The front casters of a warehouse vehicle that carries 600 kg hang on a beam that rocks about a lengthwise 25 mm pin. We need the lug that holds one end of that pin; each vehicle has two, so 600 a year.

Take the pin's axis as datum. The frame's base plate, 8 mm S355, lies 48 below it. Between the lugs, whose inner faces are 70 apart, sits the beam's hub, 44 across, with flanged bushes. The pin has a 34 mm head at one end and a 32 mm circlip at the other, and both bear toward the lugs' outer faces. Two 6 mm ribs from the frame's front wall meet the rear lug 24 to each side of the axis.

Worst load on one lug: 5 kN upward from the pin, with the load forward and the vehicle braking, and 500 N along the pin at a floor joint. Both bores must line up after the frame is welded.

The pin pushes up and the frame's weight hangs on it, so the lug works in tension between eye and foot. S355 plate, cut by laser, welds straight onto the base plate.

The eye has a radius of 24 round the 25 mm bore. That leaves 23 mm of width in all beside the pin, and at 12 thick 5000 / (23 × 12) = 18 MPa. The eye's 48 mm also gives the pin's 34 mm head a full seat.

The flanks run tangent from the eye to a foot 72 wide. The push along the pin bends the plate the weak way: 500 × 48 / (72 × 12² / 6) = 14 MPa at the foot. The wide foot also gives the ribs something to meet.

The bore is cut undersize and reamed through both lugs after welding, since the heat moves them.

CAD program (CadQuery, mm):

```python
"""Pivot lug."""

from math import acos, asin, cos, hypot, sin
import cadquery as cq

BASE_Z = 28
BASE_T = 8
FLOOR_Z = BASE_Z + BASE_T
LUG_T = 12
LUG_R = 24
LUG_FOOT = 72
PIVOT_Z = 84  # the pin's axis; like BASE_Z, a height above the ground
PIN_D = 25


def eye_outline(radius, foot, drop):
    """A round eye at the origin, whose flanks run down to a foot at y = -drop."""
    turn = acos(radius / hypot(foot / 2, drop)) - asin(drop / hypot(foot / 2, drop))
    x, y = radius * cos(turn), radius * sin(turn)
    return (
        cq.Workplane("XY")
        .moveTo(-x, y)
        .lineTo(-foot / 2, -drop)
        .lineTo(foot / 2, -drop)
        .lineTo(x, y)
        .threePointArc((0, radius), (-x, y))
        .close()
    )


drop = PIVOT_Z - FLOOR_Z

plate = (
    eye_outline(LUG_R, LUG_FOOT, drop)
    .moveTo(0, 0)
    .circle(PIN_D / 2)
    .extrude(LUG_T)
)

result = plate
```
